Each fan has two of these, one turned half round to face the other, so 120,000 a year. Each sheds 35 W into air that a 118 mm propeller draws through it from the rear. Datum: underside of the floor, middle of the width and depth; x points to the fan's centre, 62 mm away.

- Cold plate: below the floor from x = 24.5 inwards. M3 screws at (30.5, ±18) enter by 4 mm.
- Top plate: underside at z = 79.5, from x = 24.5 inwards. M3 screws at (30, ±22) enter by 3 mm.
- Motor: 32 mm across, 19.5 mm long, axis at x = 0, z = 32.5, running rearwards from your front face (y = -27 on one sink, y = 27 on the turned one). Its bracket lies on that face and takes two ST2.9 screws at x = ±20.5, level with the axis, 8 mm deep.

Keep below z = 105 and leave a gap to the other sink. The cold plate may reach 120 °C.

Air runs straight from rear to front, so every wall can run that way too, and the whole shape can be an extrusion. It is 6063-T6, sawn 54 mm long and black anodised.

Heat enters at the floor and climbs a shell, 2.1 mm thick over its ribs, and a 1.3 mm oval core, joined by two curved spokes. The core surrounds the motor and leaves at least 1.6 mm for air. Flutes 0.35 mm deep add about 16% to the fluted outer surface. At 106 mm wide, the two sinks stand 18 mm apart.

The bracket's screw ports are part of the section: 2.3 mm bores, open toward the motor, so the die needs no thin separate core for them and nobody drills them. Only four holes are drilled and tapped. The floor is thickened to 4 mm and the inner shoulder to 3.4 mm to give them thread. That shoulder has no flutes on top, so the top plate lies flat.

The model, in FreeCAD:

```python
"""Heat sink."""

import math

import FreeCAD as App
import Part
from FreeCAD import Vector

M3 = 3
RIB_R, RIB_DEEP, ROOT_R = 0.6, 0.35, 1  # flutes between the cooling ribs; corners of the profiles
SINK_SCREW_X, SINK_SCREW_Y = 31.5, 18  # screws from below into the sinks
SINK_X, SINK_DEPTH, SHELL_T, SINK_RIB_PITCH = 62, 54, 2.1, 1.7
SHOULDER_H, SINK_H, LOBE_R = 79.5, 93, 7
LOWER_LOBE, NOTCH = [(37.5, 0), (48.5, 14), (53, 29)], (46, 40.5)
UPPER_LOBE = [(35, SHOULDER_H), (47.5, 66), (52, 51)]
CROWN_FOOT, CROWN_CORNER = (23.5, SHOULDER_H), (20.5, 87.5)
CORE_A, CORE_B, CORE_Z, AXIS_H, PORT_X = 20.5, 27, 28, 32.5, 20.5
WEB_T, CORE_ROOT_R = 1.3, 2
SPOKE = [(PORT_X + 1, AXIS_H + 2), (31, 40), (45, 40.5)]
PORT_D, PORT_BOSS_D, PORT_GAP = 2.3, 5.8, 1.3  # screw ports for ST2.9
PAD_X, PAD_T = 24, 4  # thicker floor for the sink screws
BOSS_W, BOSS_T = 5, 3.4  # rib under the inner shoulder for the plate screws' threads
LIP_X, LIP_W, LIP_H = 22.5, 2.5, 1.2
TOP_SCREW_X = 32
TOP_HOLE_Y = 22


def flutes(path, pitch):
    """Centres of the flutes along the outside of the right-hand profile, and their mirror images."""
    length = sum(edge.Length for edge in path)
    count = int(length / pitch)
    spots = []
    for i in range(count):
        distance = (i + 0.5) * length / count
        for edge in path:
            if distance < edge.Length:
                break
            distance -= edge.Length
        t = edge.getParameterByLength(distance)
        outward = edge.tangentAt(t).cross(Vector(0, 0, 1))
        spots.append(edge.valueAt(t) + outward * (RIB_R - RIB_DEEP))
    return [(side * p.x, p.y) for p in spots for side in (-1, 1)]


def tangent_arc(start, tangent, end):
    """Three points of the arc that leaves the start along a unit tangent."""
    chord = end - start
    along = chord * (1 / chord.Length)
    middle = start + (tangent + along) * (chord.Length / (2 * (1 + tangent.dot(along))))
    return [start, middle, end]


def corner_arc(start, end, circle, radius):
    """Three points of the rounding between a line and the circle that it meets at its end."""
    along = (end - start).normalize()
    foot = start + along * (circle.Center - start).dot(along)
    inward = circle.Center - foot
    distance = inward.Length
    inward.normalize()
    reach = math.sqrt((circle.Radius - radius) ** 2 - (distance - radius) ** 2)
    centre = foot + inward * radius + along * reach
    on_line = centre - inward * radius
    on_circle = circle.Center + (centre - circle.Center).normalize() * circle.Radius
    middle = centre + ((on_line + on_circle) * 0.5 - centre).normalize() * radius
    return [on_line, middle, on_circle]


def arc_strip(points, width):
    """Face of a strip of constant width along an arc through three points."""
    points = [Vector(*p) for p in points]
    centre = Part.Arc(*points).toShape().Curve.Center
    a, b = [
        [p + (p - centre).normalize() * (side * width / 2) for p in points]
        for side in (-1, 1)
    ]
    return Part.Face(Part.Wire([
        Part.Arc(*a).toShape(),
        Part.LineSegment(a[2], b[2]).toShape(),
        Part.Arc(*b).toShape(),
        Part.LineSegment(b[0], a[0]).toShape(),
    ]))


def disc(x, y, radius):
    """Round face."""
    return Part.Face(Part.Wire(Part.makeCircle(radius, Vector(x, y, 0))))


def ellipse(a, b):
    """Upright elliptic face around the middle of the core."""
    centre = Vector(0, CORE_Z, 0)
    curve = Part.Ellipse(centre + Vector(0, b, 0), centre + Vector(a, 0, 0), centre)
    return Part.Face(Part.Wire(curve.toShape()))


def floor_corners(shape, x0, x1):
    """The long low edges of the rooms between two distances from the middle."""
    centres = [(edge, edge.CenterOfMass) for edge in shape.Edges]
    return [
        edge for edge, c in centres
        if x0 < abs(c.x) < x1 and abs(c.y) < 1 and 0 < c.z < PAD_T + 0.1
    ]


def sink_section():
    """Faces of the ribbed outline with its screw ports, and of the rooms inside it."""
    lower_points = [Vector(*p) for p in LOWER_LOBE]
    upper_points = [Vector(*p) for p in UPPER_LOBE]
    notch, foot, corner = Vector(*NOTCH), Vector(*CROWN_FOOT), Vector(*CROWN_CORNER)
    lower = Part.Arc(*lower_points).toShape()
    upper = Part.Arc(*upper_points).toShape()
    top_points = tangent_arc(Vector(0, SINK_H, 0), Vector(1, 0, 0), corner)
    top = Part.Arc(*top_points).toShape()
    shoulder_round = corner_arc(foot, upper_points[0], upper.Curve, LOBE_R)
    crown_round = corner_arc(foot, corner, top.Curve, LOBE_R)
    lower_end = tangent_arc(lower_points[-1], lower.tangentAt(lower.LastParameter), notch)
    upper_end = tangent_arc(upper_points[-1], upper.tangentAt(upper.LastParameter), notch)

    # the outer side only, without the floor and the middle line
    ribbed = [
        lower,
        Part.Arc(*lower_end).toShape(),
        Part.Arc(*reversed(upper_end)).toShape(),
        Part.Arc(upper_points[2], upper_points[1], shoulder_round[2]).toShape(),
        Part.Arc(*reversed(shoulder_round)).toShape(),
        Part.LineSegment(shoulder_round[0], foot).toShape(),
        Part.LineSegment(foot, crown_round[0]).toShape(),
        Part.Arc(*crown_round).toShape(),
        Part.Arc(crown_round[2], top_points[1], top_points[0]).toShape(),
    ]
    mirrored = [edge.mirror(Vector(0, 0, 0), Vector(1, 0, 0)) for edge in reversed(ribbed)]
    floor = Part.LineSegment(Vector(-LOWER_LOBE[0][0], 0, 0), lower_points[0]).toShape()
    outline = Part.Face(Part.Wire(ribbed + mirrored + [floor]))

    core = ellipse(CORE_A + WEB_T / 2, CORE_B + WEB_T / 2).cut(
        ellipse(CORE_A - WEB_T / 2, CORE_B - WEB_T / 2)
    )
    ports = [(-PORT_X, AXIS_H), (PORT_X, AXIS_H)]
    walls = [core] + [disc(x, z, PORT_BOSS_D / 2) for x, z in ports]
    pad_end = LOWER_LOBE[1][0]
    pad = [(PAD_X, 0), (pad_end, 0), (pad_end - PAD_T, PAD_T), (PAD_X + PAD_T, PAD_T), (PAD_X, 0)]
    for side in (-1, 1):
        walls.append(arc_strip([(side * x, z, 0) for x, z in SPOKE], WEB_T))
        walls.append(Part.Face(Part.makePolygon([Vector(side * x, z, 0) for x, z in pad])))
    rooms = outline.makeOffset2D(-SHELL_T)
    for wall in walls:
        rooms = rooms.cut(wall)

    grooves = [
        (x, z) for x, z in flutes(ribbed, SINK_RIB_PITCH) if x < 0 or not 0 < z - SHOULDER_H < RIB_R
    ]  # plain under the top plate
    # screw ports, open toward the motor
    gap = Part.makePlane(2 * PORT_X, PORT_GAP, Vector(-PORT_X, AXIS_H - PORT_GAP / 2, 0))
    section = outline.cut(gap)
    section = section.cut([disc(x, z, PORT_D / 2) for x, z in ports])
    section = section.cut([disc(x, z, RIB_R) for x, z in grooves])
    return section, rooms


def extruded(profile):
    """Upright profile over the whole depth of the sink."""
    upright = profile.rotated(Vector(0, 0, 0), Vector(1, 0, 0), 90)
    return upright.translated(Vector(0, SINK_DEPTH / 2, 0)).extrude(Vector(0, -SINK_DEPTH, 0))


def rounded_bar(x, z, width, height, radius):
    """Bar over the whole depth of the sink, centred on x and z, with rounded long edges."""
    bar = Part.makeBox(
        width, SINK_DEPTH, height, Vector(x - width / 2, -SINK_DEPTH / 2, z - height / 2)
    )
    return bar.makeFillet(radius, [edge for edge in bar.Edges if abs(edge.CenterOfMass.y) < 1])


section, room_section = sink_section()

rooms = extruded(room_section)
rooms = rooms.makeFillet(ROOT_R, floor_corners(rooms, CORE_A, SINK_X))
rooms = rooms.makeFillet(CORE_ROOT_R, floor_corners(rooms, 1, CORE_A))

lips = [rounded_bar(x, 0, LIP_W, 2 * LIP_H, 0.5) for x in (-LIP_X, LIP_X)]
boss = rounded_bar(SINK_X - TOP_SCREW_X, SHOULDER_H - BOSS_T / 2, BOSS_W, BOSS_T, ROOT_R)

sink = extruded(section).cut(rooms).fuse(lips + [boss])

holes = [
    Part.makeCylinder(M3 / 2, BOSS_T, Vector(SINK_X - TOP_SCREW_X, y, SHOULDER_H - BOSS_T))
    for y in (-TOP_HOLE_Y, TOP_HOLE_Y)
] + [
    Part.makeCylinder(M3 / 2, PAD_T, Vector(SINK_X - SINK_SCREW_X, y, 0))
    for y in (-SINK_SCREW_Y, SINK_SCREW_Y)
]
sink = sink.cut(holes).removeSplitter()

result = sink
Part.show(result)
```
